Between a flameproof motor and its terminal hood, this part closes the neck and lets the wires through. Datum: the neck's floor, upward; x and y from the neck's axis.

- Neck: bore 78. The floor has two windows, 49 along x by 21, corners R6, centred at y = ±16.
- Floor threads: M5 at x = ±31.5.
- The hood's ring, 69 inside, comes down to 13 mm above the floor.
- Two terminal blocks stand on top. Each has a 12.8 spigot, 2 long, at (16.5, -16) and (-16.5, 16), and an M4 screw at (16.5, 8.5) and (-16.5, -8.5) reaching 6 mm down.
- Two earth lugs need M4 threads.
- Wires are sealed in at least 10 mm of cement.
- The floor joint must keep 8 mm of metal between window and screw hole.
- 15 bar from below. 1,200 a year.

The cement sets the thickness: 10 mm of it plus the blocks' 2 mm spigots leads to 12.5 mm, which also stays 0.5 mm under the hood's ring. I turn the disc from 6061-T6 to 77.92 mm, a close fit in the neck, and drill the rest.

Two wells, 13 mm across, go right through under the blocks. The spigots centre the blocks and 10.5 mm is left for cement.

All M4 threads are blind, 7.5 deep. With the drill's point, 3 mm of metal stays beneath them, so a missing screw opens no way for a flame. The earth threads sit at y = ±23, clear of both blocks.

The M5 heads would foul the hood's ring, so they are sunk 6 mm. Their clearance holes are 5.5 mm, which leaves 8.6 mm of metal to the nearest window corner.

The model, in CadQuery:

```python
"""Bushing plate."""

import math
import cadquery as cq

FLAME_PLAY = 0.08
BOX_SEAT_D = 78
PLATE_T = 12.5
PLATE_SCREW_X = 31.5
PLATE_HEAD_BORE = 10
PLATE_HEAD_DEPTH = 6
WELL_D, WELL_X, WELL_Y, EAR_Y, EARTH_Y = 13, 16.5, 16, 8.5, 23
PITCH = {3: 0.5, 4: 0.7, 5: 0.8, 6: 1, 8: 1.25}
CLEARANCE = {3: 3.4, 4: 4.5, 5: 5.5, 6: 6.6, 8: 9}
TAP_DRILL = {3: 2.5, 4: 3.3, 5: 4.2, 6: 5, 8: 6.8}
THREAD_DEPTH = {3: 8, 4: 8, 5: 12, 6: 16, 8: 19}


def lean(height, angle):
    return height * math.tan(math.radians(angle))


def drilled_depth(size, depth):
    return depth + 2 * PITCH[size]


def tapped_hole(size, depth=None):
    """A blind thread down from z = 0, with the tap drill's run-on and point."""
    depth, core = depth or THREAD_DEPTH[size], TAP_DRILL[size] / 2
    floor = drilled_depth(size, depth)
    return (
        cq.Workplane("XZ")
        .polyline([(0, 0), (size / 2, 0), (size / 2, -depth), (core, -depth), (core, -floor), (0, -floor - lean(core, 20))])
        .close()
        .revolve(360, (0, 0, 0), (0, 1, 0))
    )


PLATE_SCREWS = [(-PLATE_SCREW_X, 0), (PLATE_SCREW_X, 0)]
PLATE_R = (BOX_SEAT_D - FLAME_PLAY) / 2
WELLS = [(WELL_X, -WELL_Y), (-WELL_X, WELL_Y)]
EARS = [(WELL_X, EAR_Y), (-WELL_X, -EAR_Y)]
EARTH_POINTS = [(0, EARTH_Y), (0, -EARTH_Y)]
PLATE_THREAD = 7.5

plate = (
    cq.Workplane("XY")
    .circle(PLATE_R)
    .extrude(PLATE_T)
    .edges("%CIRCLE")
    .chamfer(0.6)
    .faces(">Z")
    .workplane(origin=(0, 0, PLATE_T))
    .pushPoints(PLATE_SCREWS)
    .cboreHole(CLEARANCE[5], PLATE_HEAD_BORE, PLATE_HEAD_DEPTH)
    .faces(">Z")
    .workplane(origin=(0, 0, PLATE_T))
    .pushPoints(WELLS)
    .hole(WELL_D)
)

thread = tapped_hole(4, PLATE_THREAD)
for x, y in EARS + EARTH_POINTS:
    plate = plate.cut(thread.translate((x, y, PLATE_T)))

result = plate
```
